A two-blade drone propeller has its blade roots held between a hub below and this part above.

- Blades turn on two 6 mm shoulder screws, 54 mm apart. Their shoulders are 16 mm long, and 13 mm of that lies in hub, blade root and washers.
- Blade roots are 22 mm wide; their thrust washers are 18 mm across.
- In the middle the part rests on the hub's 20 mm boss, under an M4 screw with a 20 mm washer.
- At 3,700 rpm each blade pulls outward with 1.4 kN, half of which comes here.
- It works outdoors and must not upset the balance.
- 720 a year are needed.

A flat plate does this job, so it is cut by laser from 7075 sheet. The outline is a slot shape, 76 x 22 mm, as wide as the blade roots and the same on both sides of the axis for balance.

The shoulder screws settle the thickness. Of their 16 mm, 3 mm is left, and the plate must stand proud of that, so that the nuts clamp the stack instead of running up against the shoulder. A plate of 3.04 mm would do so by only 0.04 mm, while a shoulder may be 0.25 mm over length and sheet 0.1 mm thin: the nuts could stop on the shoulders and leave the blades loose. So the plate is cut from 4 mm sheet, which stands 1 mm proud, and still 0.65 mm with both errors at their worst. The load is light: 700 N / (6 x 4) = 29 MPa in the hole.

The two pivot holes are reamed to 6 mm in a jig, since a laser's edge is too rough for the shoulders and an error in spacing would unbalance the blades. The middle hole is 4.5 mm and needs no such fit.

Bare 7075 pits outdoors, the more so against stainless screws, so the finished plate is anodised black. A layer of 10 microns narrows the pivot holes by only about 0.01 mm.

The model, in CadQuery:

```python
"""Hub plate."""

import cadquery as cq

CLEAR = {3: 3.4, 4: 4.5, 5: 5.5, 6: 6.6}
HUB_W = 22
HUB_PLATE_T = 4  # 1 mm proud of the shoulders, so that the nuts clamp the stack
BLADE_BOLT_X = 27
PIVOT_D = 6

BLADE_BOLTS = [(-BLADE_BOLT_X, 0), (BLADE_BOLT_X, 0)]


def make_hub_plate():
    return (
        cq.Workplane("XY")
        .slot2D(2 * BLADE_BOLT_X + HUB_W, HUB_W)
        .circle(CLEAR[4] / 2)
        .pushPoints(BLADE_BOLTS)
        .circle(PIVOT_D / 2)
        .extrude(HUB_PLATE_T)
    )


result = make_hub_plate()
```
